- Base sheet of an outdoor drone dock, 120 a year. Datum: centre of its top; x right, y back, mm.
- Below: steel beams, 30 square, along y at x=±190. A welded steel skirt follows an octagon: four sides 274 long, 612 out on x and y, joined by four diagonals, of which the front left one steps in to a corner at (-240,-240).
- Above: steel posts at (±190,±440) bring down 1.6 kN together.
- Side panels stand 622 out on four sides, with 8 mm foam to be squeezed to 5. Welded corner walls, 2 mm thick, end either side of each panel's middle, 161 from it to the middle of their thickness.
- M4 units, screwed from above: (-305,-305), (-305,105), (305,-305), (460,-220), (460,106), (±136,345), (-250,140), (-250,320), (130,-365); also (470,150) and its quarter-turns.
- From below: M8 at (-50/0/50,255.5); M6 at (580,±88) and quarter-turns.
- Scanners below ±(90,470): M5 on a 70 circle, 16 mm cable way.
- 16 mm grommets: (460,215), (222,402), (-244,406), (-450,210), (-222,-402), (244,-406), (375,205), (-365,-16).
- Dripping water must drain.

Posts, beams, skirt and corner walls are all steel and all welded to this sheet, so it is steel too: S235, 3 mm, laser cut flat. The posts stand directly over the beams, so the sheet itself bends little under the 1.6 kN.

The outline is the skirt's octagon with a cross laid over it. The cross reaches 617 mm out, 5 mm short of the panels, which squeezes the foam as asked. Its arms are 332 mm wide, so they pass the corner walls' outer faces, at 162, by 4 mm a side and leave a ledge for a fillet weld.

Units that are screwed from above get M4 clinch nuts in fourteen drilled holes, so nobody has to hold a nut under the dock. All other screws get plain clearance holes. Four 12 mm drains lie on the diagonals at radius 470.

The model, in CadQuery:

```python
"""Floor."""

import math
import cadquery as cq

TOP_Z, TOP = 1000, (260, 490)
SKIN_T = 2
SKIN_GAP = 5
LEAN = 10.5
CLEAT_SCREW = (580, 88)
BASE = (137, 612)
FLOOR_Z = 275
FLOOR_T = 3
DRAIN_OUT, DRAIN_D = 470, 12
HOSE_WAYS = [(460, 215), (222, 402), (-244, 406), (-450, 210), (-222, -402), (244, -406), (375, 205), (-365, -16)]  # for drain hoses
SCANNER_AT = (90, 470)
SCANNER_PCD = 70
SCANNER_WAY = 16
BAY_END = 161
FLOOR_LEDGE = 5  # from the middle of a corner wall's thickness to the edge of the cross's arm, for a fillet weld
HOSE_GROMMET = (16, 21, 2)
COLUMN_Y = 248
COLUMN_T = 15
COLUMN_FOOT_SCREWS = (-50, 0, 50)
EAR = 12
PANEL_FEET = [(-305, -305), (-305, 105), (305, -305), (460, -220), (460, 106)]
BACKUP, BACKUP_AT = (260, 130, 110), (0, 345)
HEATER, HEATER_AT = (168, 145, 120), (-250, 230)
CLEAR = {3: 3.4, 4: 4.5, 5: 5.5, 6: 6.6, 8: 9, 10: 11, 20: 21}
CLINCH = {3: (4.2, 6.3, 1.5), 4: (5.4, 7.9, 2), 5: (6.4, 8.7, 2), 6: (8.7, 11, 4)}  # shank, body, height


def sin(degrees):
    return math.sin(math.radians(degrees))


def cos(degrees):
    return math.cos(math.radians(degrees))


def tan(degrees):
    return math.tan(math.radians(degrees))


def polar(r, degrees):
    return r * cos(degrees), r * sin(degrees)


def on_circle(pcd):
    """Four places on a bolt circle, on the diagonals."""
    return [polar(pcd / 2, 45 + 90 * k) for k in range(4)]


def octagon(half, out):
    return [(out, -half), (out, half), (half, out), (-half, out), (-out, half), (-out, -half), (-half, -out), (half, -out)]


def sealing_edge(z):
    """How far the floor reaches toward a side panel, at a height over the ground."""
    return TOP[1] + (TOP_Z - z) * tan(LEAN) - (SKIN_T + SKIN_GAP) / cos(LEAN)


def ears(size, at=(0, 0), across=False):
    """The two fixing holes of a boxed unit."""
    reach = (size[0] + EAR) / 2
    return [(at[0] + (0 if across else side * reach), at[1] + (side * reach if across else 0)) for side in (-1, 1)]


FLOOR_UNIT_SCREWS = [*ears(BACKUP, BACKUP_AT), *ears(HEATER, HEATER_AT, True)]
EARTH_AT = (130, -365)
BOND_AT = (470, 150)
SCANNERS = [(side * SCANNER_AT[0], side * SCANNER_AT[1]) for side in (-1, 1)]
SCANNER_FIXINGS = [(x + a, y + b) for x, y in SCANNERS for a, b in on_circle(SCANNER_PCD)]
BONDS = [(BOND_AT[0] * cos(a) - BOND_AT[1] * sin(a), BOND_AT[0] * sin(a) + BOND_AT[1] * cos(a)) for a in range(0, 360, 90)]
FLOOR_NUTS = [*PANEL_FEET, *FLOOR_UNIT_SCREWS, EARTH_AT, *BONDS]


def make_floor():
    length, width = 2 * sealing_edge(FLOOR_Z), 2 * (BAY_END + FLOOR_LEDGE)
    cleat_x, cleat_y = 2 * CLEAT_SCREW[0], 2 * CLEAT_SCREW[1]
    return (
        cq.Workplane("XY")
        .polyline(octagon(*BASE))
        .close()
        .extrude(-FLOOR_T)
        .union(cq.Workplane("XY").rect(length, width).extrude(-FLOOR_T))
        .union(cq.Workplane("XY").rect(width, length).extrude(-FLOOR_T))
        .faces(">Z")
        .workplane(origin=(0, 0, 0))
        .polarArray(DRAIN_OUT, 45, 360, 4)
        .hole(DRAIN_D)
        .pushPoints(HOSE_WAYS)
        .hole(HOSE_GROMMET[0])
        .rarray(cleat_x, cleat_y, 2, 2)
        .hole(CLEAR[6])
        .rarray(cleat_y, cleat_x, 2, 2)
        .hole(CLEAR[6])
        .pushPoints([(x, COLUMN_Y + COLUMN_T / 2) for x in COLUMN_FOOT_SCREWS])
        .hole(CLEAR[8])
        .pushPoints(SCANNERS)
        .hole(SCANNER_WAY)
        .pushPoints(SCANNER_FIXINGS)
        .hole(CLEAR[5])
        .pushPoints(FLOOR_NUTS)
        .hole(CLINCH[4][0])
    )


result = make_floor()
```
